- Links a short hydraulic cylinder to the moving jaw of a saw's vise. The jaw must clamp at any opening from 0 to 404 mm, but the cylinder's stroke is only 100.
- Datum: the shoulder of the cylinder's rod, which ends in an M16 thread, 24 long. The rod moves 35 forward and 65 back from its reference position.
- The operator sets the jaw with an upright drop pin of 19.9. At an opening of 339, with the rod in its reference position, the pin is 157 ahead of the shoulder.
- Force: 17.6 kN pushing, 15.4 kN pulling.
- Room: the jaw's keep plate slides 12.9 above the rod's axis; the cavity ends 550 ahead of the shoulder. The link goes in through a 56 bore on the axis.
- Two cross ribs of the bed, 55 and 380 ahead, can be notched to guide it.
- Some chips and coolant. 300 a year.

A row of holes does what a long cylinder would do. Five holes of 20 mm stand 80 apart, the first 157 from the rod's end. The stroke of 100 bridges each step with 20 to spare, and the last hole closes the jaw fully.

The bar is 502 long. With the rod 35 forward it still ends 13 short of the cavity's wall. Beyond the last hole 15 mm of steel remain for the pull.

The section is 40 x 25. Its height leaves 0.4 under the keep plate and 4.5 mm of steel above and below the M16 thread. Its diagonal of 47 passes the 56 bore. At a hole, 20 x 25 mm remain, so 17.6 kN gives 35 N/mm² (17,600 / 500); the pressure on the pin is the same.

Bright flat bar of C45 already has smooth faces to slide in the ribs' notches. It is only sawn, reamed for the pin, tapped 32 deep for the rod and blackened.

The part in CadQuery (millimetres):

```python
"""Push bar. The shoulder of the cylinder's rod is at x = 440, on the rod's axis y = z = 0; ahead is toward -X."""

import cadquery as cq

PIN_X = 283
PIN_D = 20
PIN_STEP = 80
PUSH_BAR_X, PUSH_BAR_W, PUSH_BAR_H = (-62, 440), 40, 25

result = (
    cq.Workplane("XY", origin=(PUSH_BAR_X[0], 0, 0))
    .box(PUSH_BAR_X[1] - PUSH_BAR_X[0], PUSH_BAR_W, PUSH_BAR_H, centered=(False, True, True))
    .faces(">Z")
    .workplane(origin=(0, 0, 0))
    .pushPoints([(PIN_X - PIN_STEP * k, 0) for k in range(5)])
    .hole(PIN_D)
    .faces(">X")
    .workplane(origin=(0, 0, 0))
    .hole(16, 32)
)
```
